A camera in a pallet robot looks at the floor through a hole in the chassis, and dust must not come up past it. About the camera's axis, the hole ends in a raised collar with a flat top, 58 mm inside and 70 mm outside. The camera's lens tube, 44 mm in diameter, is lowered through it from above and ends 6 mm below that top face. It has to come out again for service, and it may sit slightly off centre. There is no pressure, only dust and dirt thrown up by wheels. 1,500 a year.

A flat rubber ring closes the gap: its outer part is bonded to the collar, and its inner edge hugs the tube. NBR sheet 3 mm thick, cut on a steel-rule die, is enough, since nothing here needs a moulded lip.

The outside is 70 mm, as wide as the collar, which gives a glued land 6 mm wide. The hole is 41 mm. The 44 mm tube stretches it by 7%, so the edge stays in contact all round. Between land and tube about 7 mm of rubber is free to bend, and that takes up a camera that sits off centre.

When the tube goes in, it turns the inner edge downward a little. Pulled out, it leaves the ring on the chassis, ready for the next camera.

The model, in build123d:

```python
"""Reader seal. Closes the floor's hole; its lip is stretched over the lens tube."""

from build123d import *

MAT_T = 3


def discs(d, points=((0, 0),)):
    with BuildSketch() as sketch:
        with Locations(*points):
            Circle(d / 2)
    return sketch.sketch


def pad(sketch, start, end, taper=0, mode=Mode.ADD, on=Plane.XY):
    """Extrudes a sketch from one level of a plane to another; with taper it narrows on the way."""
    base, solids = on.offset(start), []
    way = base.z_dir * (1 if end > start else -1)
    for face in (base * sketch).faces():
        solid = Solid.extrude(face, way * abs(end - start))
        if taper:
            walls = [f for f in solid.faces() if abs(f.normal_at().dot(way)) < 0.5]
            solid = solid.draft(walls, Plane(base.origin, z_dir=way), taper)
        solids.append(solid)
    add(solids, mode=mode)


SIGHT_HOLE = 56

with BuildPart() as part:
    pad(discs(SIGHT_HOLE + 14) - discs(41), 0, MAT_T)

result = part.part
```
